Two of these carry the slide of a press feeder and hold up its end plate, which makes 600 a year. Measure from the face of the main block.

Inward, the rod fills a 24 mm hole 66 mm deep. Two M10 set screws press on it from above, 15 and 44 mm from the face. Outward, the end plate's near face stands at 266 mm. The rod enters a 24 mm seat there, 9 mm deep, and an M10 screw reaches 19 mm into its end to draw the plate tight.

Between the two, a sintered bronze bush of 24 mm bore slides up to 140 mm at 0.85 m/s, with a rubber wiper at each end. Oil and fine scale are about.

At worst it carries 372 N downward, 460 mm from the face, and 2.5 kN outward. The rod must draw out of the block again for repair.

The downward load gives 372 N × 460 mm = 171 N m at the block's face. At 24 mm that is 171,000 / 1,347 = 127 MPa, and the outward pull adds 6 MPa, low for a hardened shaft steel.

The length is 66 + 266 + 9 = 341 mm, all at one diameter of 23.94 mm. It can then be ground in one pass, and the bush slides on from the end. Hard chrome gives the bronze and the wipers a smooth face that resists scale and rust.

A flat 44 mm long and about 1 mm deep lies under both set screws. Their marks stay below the round surface, so the rod still pulls out of its hole. The flat ends 8 mm inside the block, away from the section that bends most.

The outer end has an M10 thread 23 mm deep, more than the 19 mm that the screw needs. Both ends have 1 mm chamfers.

CAD program (CadQuery, mm):

```python
"""Guide rod, built along Z from its inner end: the block's face is at z = 66, and -X is up.

FLAT_X alone is measured from the block's face, outward.
"""

import math
import cadquery as cq

RUN = 0.06
EDGE, LEAD_IN = 0.5, 1  # chamfers
DRILL_POINT = 140
M10_D, M10_CORE = 10, 8.5
ROD_D = 24
SPAN = 266
ROD_IN_BODY, ROD_IN_PLATE = 66, 9
ROD_THREAD_L = 23
ROD_DRILL_L = 28
ROD_L = ROD_IN_BODY + SPAN + ROD_IN_PLATE
FLAT_X, FLAT_L, FLAT_DEPTH = -30, 44, 1  # under the set screws


def point_length(d):
    return d / 2 / math.tan(math.radians(DRILL_POINT / 2))


def screw_hole(z, d, core, length, depth):
    """A threaded hole down from z, with its drill point and countersink."""
    return (
        cq.Workplane("XZ", origin=(0, 0, z))
        .polyline([
            (0, 0),
            (d / 2 + EDGE, 0),
            (d / 2, -EDGE),
            (d / 2, -length),
            (core / 2, -length),
            (core / 2, -depth),
            (0, -depth - point_length(core)),
        ])
        .close()
        .revolve(360, (0, 0, 0), (0, 1, 0))
    )


d = ROD_D - RUN
rod = (
    cq.Workplane("XY")
    .circle(d / 2)
    .extrude(ROD_L)
    .faces("<Z or >Z")
    .edges()
    .chamfer(LEAD_IN)
)
flat = (
    cq.Workplane("XY", origin=(FLAT_DEPTH - ROD_D / 2 - ROD_D, 0, ROD_IN_BODY + FLAT_X))
    .box(ROD_D, ROD_D, FLAT_L, centered=(False, True, True))
)
rod = rod.cut(flat).cut(screw_hole(ROD_L, M10_D, M10_CORE, ROD_THREAD_L, ROD_DRILL_L))

result = rod
```
